Power electronics, whose converters alone lose about 125 W, need a dry, sea-cooled enclosure for 30 bar. With the origin at the centre of its underside, two converters (111 x 36 mm, M3 on 101 x 27) sit at x −22, y ±20, and two speed controllers (42 x 36 mm, M3 on 30.5 square) at x 64, y ±20. With their terminals they stand 19 mm high. Each long side takes four M10 x 1.5 sockets at x ±25 and ±75. One end takes a 7/16-20 inlet and an M10 socket, the other an M10 vent and an M5 anode. The inlet brings 400 V DC, and its earth core ends on an M3 lug on the box's floor at x −87, y 2. A frame plate holds the box from below by four M5 screws on 206 x 98 mm and is open to the sea over 180 x 80 mm between them. A 12 mm lid with M4 screws closes the top, and its pilot enters the box by 1.5 mm. Box and lid have 50 mm of height. All wiring is done from above. Build 50 a year.

Heat and pressure both ask for solid metal, so the box is milled from one block of 6061-T6 and hard anodised. The earth lug's seat and thread and the anode's thread are masked, for the anodising insulates: on it the box would have no earth against the 400 V, and the zinc would guard nothing. It measures 220 x 112 x 36 mm, and with the lid 48 mm.

The floor is 11 mm thick over 84 mm of free width: 0.5 × 3 × 84² / 11² = 87 MPa, against a yield of 276 MPa. The modules bolt flat to it, in blind threads that leave 2.7 mm below them.

The seal sets the 14 mm wall. From the inside out come a 2 mm land, a 3.4 mm groove, 2.1 mm of metal, the M4 screw and 2.5 mm outside it. The same wall gives the sockets a long thread. The lid's side screws stand at x 0 and ±45, between the sockets.

The pocket is 25 mm deep and the lid's pilot takes 1.5 mm of it, so 19 mm of equipment leaves 4.5 mm above it for leads. Its corners have a 10 mm radius, which a stout cutter reaches and an O-ring follows. At each corner an M4 thread from above and an M5 thread from below end 9 mm apart.

CAD program (FreeCAD, mm):

```python
"""Power box. Converters and speed controllers bolt to its floor, which the sea cools from below; all is wired from above, with the lid off."""

import FreeCAD as App
import Part
from FreeCAD import Vector

PITCH = {2: 0.4, 2.5: 0.45, 3: 0.5, 4: 0.7, 5: 0.8, 6: 1.0, 10: 1.5}  # ISO metric coarse
BOTH = (-1, 1)
CORNERS = [(sx, sy) for sx in BOTH for sy in BOTH]  # -x -y, -x +y, +x -y, +x +y
ANODE_THREAD = 8
POWER_D = 11.11
GLAND_D = 10
BOX, BOX_WALL, BOX_FLOOR, BOX_R, BOX_POCKET_R = (220, 112, 36), 14, 11, 8, 10
LID_THREAD = 9.5
LID_LAND, LID_GROOVE = 2, (1.9, 3.4)  # from the pocket to the groove; its depth and width
BOX_CORNERS, LID_SIDE_X, LID_SIDE_Y, BOX_THREAD = (206, 98), (-45, 0, 45), 51.5, 15
BOX_PORT_Z, ROW_Y, LEVEL_SOCKET_X, UPRIGHT_SOCKET_X = 24, 20, 25, 75
CONVERTER_X = -22
CONVERTER_HOLES = (101, 27)
DRIVER_X = 64
DRIVER_HOLES = 30.5
BOX_THREADS = 7.5
BOX_EARTH_AT = (-87, 2)


def facing(origin, way):
    """A place whose z points along way."""
    return App.Placement(Vector(*origin), App.Rotation(Vector(0, 0, 1), Vector(*way)))


def grid(pitch, x=0, y=0):
    return [(x + sx * pitch[0] / 2, y + sy * pitch[1] / 2) for sx, sy in CORNERS]


def below(d, depth):
    """A cylinder from z = 0 down."""
    return Part.makeCylinder(d / 2, depth, Vector(0, 0, -depth))


def tapped(d, depth):
    """What a blind tapped hole takes away below z = 0: the thread, and the tap drill's run-on."""
    thread = below(d, depth)
    drill = below(d - PITCH[d], depth + 1.6 * PITCH[d])
    return thread.fuse(drill).removeSplitter()


def rounded_block(length, width, radius, z, height):
    """A block centred on the z axis, standing on z, with its upright edges rounded."""
    block = Part.makeBox(length, width, height, Vector(-length / 2, -width / 2, z))
    return block.makeFillet(radius, [e for e in block.Edges if e.BoundBox.ZLength > height / 2])


BOX_SCREWS = grid(BOX_CORNERS)
LID_SCREWS = BOX_SCREWS + [(x, s * LID_SIDE_Y) for s in BOTH for x in LID_SIDE_X]
CONVERTER_SCREWS = [p for s in BOTH for p in grid(CONVERTER_HOLES, CONVERTER_X, s * ROW_Y)]
DRIVER_SCREWS = [p for s in BOTH for p in grid((DRIVER_HOLES, DRIVER_HOLES), DRIVER_X, s * ROW_Y)]
THRUSTER_PORTS = [facing((sx * x, sy * BOX[1] / 2, BOX_PORT_Z), (0, sy, 0)) for x in (UPRIGHT_SOCKET_X, LEVEL_SOCKET_X) for sx, sy in CORNERS]
SUPPLY_PORT, LINK_PORT, BOX_VENT, BOX_ANODE = (facing((sx * BOX[0] / 2, sy * ROW_Y, BOX_PORT_Z), (sx, 0, 0)) for sx, sy in CORNERS)
BOX_FEET = [facing((x, y, 0), (0, 0, -1)) for x, y in BOX_SCREWS]


def box_plan(out):
    """Length, width and corner radius of the box's pocket, grown by out."""
    return BOX[0] - 2 * (BOX_WALL - out), BOX[1] - 2 * (BOX_WALL - out), BOX_POCKET_R + out


case = rounded_block(BOX[0], BOX[1], BOX_R, 0, BOX[2])
case = case.cut(rounded_block(*box_plan(0), BOX_FLOOR, BOX[2] - BOX_FLOOR))

groove_z = BOX[2] - LID_GROOVE[0]
groove = rounded_block(*box_plan(LID_LAND + LID_GROOVE[1]), groove_z, LID_GROOVE[0])
groove = groove.cut(rounded_block(*box_plan(LID_LAND), groove_z, LID_GROOVE[0]))
case = case.cut(groove)

for ports, d in (([*THRUSTER_PORTS, LINK_PORT, BOX_VENT], GLAND_D), ([SUPPLY_PORT], POWER_D)):
    hole = below(d, BOX_WALL + 1)
    for port in ports:
        case = case.cut(hole.transformed(port.toMatrix()))

lid_places = [facing((x, y, BOX[2]), (0, 0, 1)) for x, y in LID_SCREWS]
floor_places = [facing((x, y, BOX_FLOOR), (0, 0, 1)) for x, y in CONVERTER_SCREWS + DRIVER_SCREWS + [BOX_EARTH_AT]]
for places, d, depth in ((lid_places, 4, LID_THREAD), (floor_places, 3, BOX_THREADS),
                         (BOX_FEET, 5, BOX_THREAD), ([BOX_ANODE], 5, ANODE_THREAD)):
    hole = tapped(d, depth)
    for place in places:
        case = case.cut(hole.transformed(place.toMatrix()))

result = case
Part.show(result)
```
